A small gearmotor drives two cranks through one round belt, and this pulley sits on the motor's shaft. Distances are from the motor's mounting face.

- Shaft: 4 mm, 12 mm long, with a flat 1.5 mm from its axis over the last 8 mm.
- Screw heads round the shaft stand up to 2.65 mm high; a wooden plate faces the shaft at 14 mm.
- Belt: polyurethane, 1.5 mm round, its centre at 6 mm. It must run on a 20.5 mm pitch diameter, as on the cranks.
- The motor gives 60 mN·m at 24 rpm. The belt should carry about 30 mN·m and slip above that, to protect a hand that stops the figures.
- The pulley must come off when the motor is changed.
- 1,200 a year.

Because it has to come off, the pulley is clamped and not pressed on. That calls for a thread that lasts, so it is turned from aluminium 6061-T6. An M2.5 set screw bears on the shaft's flat.

The belt wedges in a 60° vee. The vee's bottom has a 0.5 mm radius and lies 0.25 mm clear of the belt, so the flanks do the gripping. The 23 mm rim stands 0.5 mm above the belt.

Axial room is short. The grooved disc is 4.4 mm thick, which leaves 1.15 mm over the screw heads. The set screw therefore moves to a hub on the far side, 10.4 mm across and 3.8 mm long. The hub ends flush with the shaft, 2 mm short of the wooden plate, and is thick enough for the screw to sit below its surface. The bore is 4.05 mm, with a small lead-in at both ends.

The part in build123d (millimetres):

```python
"""Motor pulley. Its hub points to +z, away from the motor, and ends flush with the shaft. z = 0 is the middle of the groove, 6 mm from the motor's mounting face."""

import math
from build123d import *

LEAD_IN = 0.3  # at both ends of the bore
PULLEY_D = 23
PITCH_D = 20.5
BELT_D = 1.5
GROOVE_ANGLE, GROOVE_R = 60, 0.5
MOTOR_PULLEY_T = 4.4
HUB_D = 10.4
HUB_L = 3.8
HUB_BORE = 4.05
SET_SCREW_D = 2.5
ON_FLOOR = (Align.CENTER, Align.CENTER, Align.MIN)
GROOVE_SINE, GROOVE_SLOPE = math.sin(math.radians(GROOVE_ANGLE / 2)), math.tan(math.radians(GROOVE_ANGLE / 2))
GROOVE_APEX = PITCH_D / 2 - BELT_D / 2 / GROOVE_SINE


def pulley_section(thickness):
    half = (PULLEY_D / 2 - GROOVE_APEX) * GROOVE_SLOPE
    with BuildSketch(Plane.XZ) as section:
        Rectangle(PULLEY_D / 2, thickness, align=(Align.MIN, Align.CENTER))
        Polygon((GROOVE_APEX, 0), (PULLEY_D / 2, -half), (PULLEY_D / 2, half), align=None, mode=Mode.SUBTRACT)
        fillet(section.vertices().sort_by_distance((GROOVE_APEX, 0, 0))[0], GROOVE_R)
    return section.sketch


SET_SCREW_AT = (MOTOR_PULLEY_T + HUB_L) / 2

with BuildPart() as pulley:
    revolve(pulley_section(MOTOR_PULLEY_T), Axis.Z)
    Cylinder(HUB_D / 2, MOTOR_PULLEY_T / 2 + HUB_L, align=ON_FLOOR)
    with Locations((0, 0, MOTOR_PULLEY_T / 2 + HUB_L), Pos(0, 0, -MOTOR_PULLEY_T / 2) * Rot(180, 0, 0)):
        CounterSinkHole(HUB_BORE / 2, HUB_BORE / 2 + LEAD_IN, counter_sink_angle=90)  # 4 mm D shaft
    with Locations(Pos(0, 0, SET_SCREW_AT) * Rot(0, 90, 0)):
        Cylinder(SET_SCREW_D / 2, HUB_D, align=ON_FLOOR, mode=Mode.SUBTRACT)

result = pulley.part
```
